Please design the mount for a rover arm's shoulder servo. It bolts to a steel cross bar. From the bar's top face z runs up square to it, x up the slope of the legs, and y to the right of the arm's centre plane. M3 threads in the bar lie at x −13.5 and 1.5, y 50.

The servo's output lies along y at x 0, z 14, and points inwards. Its case begins at y 37.5 and spans z 4 to 24. A 13 mm collar round the output ends at y 35.9. The ears' inner faces are at y 45, with 4.4 mm holes at x −14.65 and 34.85, z 9 and 19.

Space inside y 35 is taken by the moving arm. The servo can stall at 2 N m, and the output may carry 40 N sideways. Outdoor use; ten a year.

The servo's axis must stay true to the arm, so I locate it by its collar and use the ears only to hold it. A 2 mm aluminium plate at y 35 to 37 has a 13.2 mm hole that the collar enters by 1.1 mm.

The ears stand 8 mm off the plate's outer face. Four 7.1 mm holes take M4 clinch standoffs to bridge that. At stall the ear pairs, 49.5 mm apart, see 2 / 0.0495 = 40 N. The plate reaches back to x 42.85 to leave 8 mm behind the rear holes' centres, which is 4.45 mm of metal behind their edges. The lower holes come within 1.5 mm of the bend, so I drill after bending.

The foot turns outwards under the servo, clear of the arm. It is 2 mm thick, and a low M3 button head adds 1.65 mm, which just passes below the case at z 4. The foot must therefore be screwed down before the servo goes in. The part is laser-cut, bent and anodised.

CAD program (build123d, mm):

```python
"""Right stand side."""

from build123d import *

def grid(dx, dy, x=0, y=0):
    """The corners of a rectangle dx by dy round (x, y)."""
    return [(x + i * dx / 2, y + j * dy / 2) for i in (-1, 1) for j in (-1, 1)]


LEFT, RIGHT = FRONT, REAR = -1, 1
CLEAR_M3 = 3.4
CLINCH_HOLE_M4 = 7.1
FRONT_BAR_AT = 252
SERVO_L = 40.4
SERVO_AXIS = 10.1
EAR_HOLES = grid(49.5, 10, x=SERVO_AXIS - SERVO_L / 2)
COLLAR_D = 13
ARM_T = 2
ARM_AT = 246
STAND_H, STAND_TOP, STAND_BASE, STAND_Y, STAND_FOOT_L, STAND_FOOT_Y = 46, 46, 66, 35, 104, 58
STAND_HOLES = grid(15, 100)  # about the cross bar
BEARING_SEAT = 8.03
SHOULDER_H = 14
SHOULDER_SEAT = COLLAR_D + 0.2


def at_y(y):
    """A sketch plane in (x, z) that faces -y."""
    return Plane.XZ.offset(-y)


def holes(points, d):
    """Round holes in the open sketch."""
    with Locations(*points):
        Circle(d / 2, mode=Mode.SUBTRACT)


def span(x0, x1, y0, y1, radius=0, mode=Mode.ADD):
    """A rectangle between two corners in the open sketch."""
    with Locations(((x0 + x1) / 2, (y0 + y1) / 2)):
        if radius:
            RectangleRounded(abs(x1 - x0), abs(y1 - y0), radius, mode=mode)
        else:
            Rectangle(abs(x1 - x0), abs(y1 - y0), mode=mode)


def outline(*points, mode=Mode.ADD):
    """A polygon in the open sketch; a third number rounds that corner."""
    if sum(a[0] * b[1] - b[0] * a[1] for a, b in zip(points, points[1:] + points[:1])) < 0:
        points = points[::-1]
    face = Face(Wire.make_polygon([p[:2] for p in points]))
    for x, y, radius in (p for p in points if len(p) == 3):
        face = face.fillet_2d(radius, [face.vertices().sort_by_distance((x, y, 0))[0]])
    add(face, mode=mode)


def bend(start, end, out, up, t, radius=None, angle=90):
    """A bend in the open part. It leaves the sheet's edge start-end along out, and turns toward up, the side on which that edge lies."""
    start, end, out, up = Vector(start), Vector(end), Vector(out), Vector(up)
    edge = Face(Wire.make_polygon([start, end, end - up * t, start - up * t]))
    add(Solid.revolve(edge, angle, Axis(start + up * (radius or t), out.cross(up))))


side = RIGHT

t, top, base = ARM_T, STAND_TOP / 2, STAND_BASE / 2
bar, outer = ARM_AT - FRONT_BAR_AT, side * (STAND_Y + t)
heel = base if side == LEFT else 8 - EAR_HOLES[0][0]  # the right side reaches back for the servo
with BuildPart() as stand:
    with BuildSketch(at_y(side * STAND_Y)):
        outline((-top, STAND_H, 1), (top, STAND_H, 1), (heel, 9 if side == LEFT else SHOULDER_H + 12), (heel, 2 * t), (-base, 2 * t), (-base, 9))
        if side == LEFT:
            holes([(0, SHOULDER_H)], BEARING_SEAT)
        else:
            holes([(0, SHOULDER_H)], SHOULDER_SEAT)  # pilots the servo's collar
            holes([(-x, SHOULDER_H + z) for x, z in EAR_HOLES], CLINCH_HOLE_M4)
    extrude(amount=-side * t)
    bend((-base, outer, 2 * t), (heel, outer, 2 * t), (0, 0, -1), (0, side, 0), t)
    with BuildSketch():
        root = outer + side * t
        span(-base, heel, root, side * (STAND_FOOT_Y - 3))
        ends = (-STAND_FOOT_L / 2, STAND_FOOT_L / 2) if side == LEFT else (-base, heel)
        span(*ends, root + side * 2, side * STAND_FOOT_Y, radius=3)
        holes([(bar + x, y) for x, y in STAND_HOLES if y * side > 0], CLEAR_M3)
        if side == LEFT:
            with Locations((-38, 6 - STAND_FOOT_Y), (38, 6 - STAND_FOOT_Y)):
                SlotOverall(14, 3.4, mode=Mode.SUBTRACT)
    extrude(amount=t)

result = stand.part
```
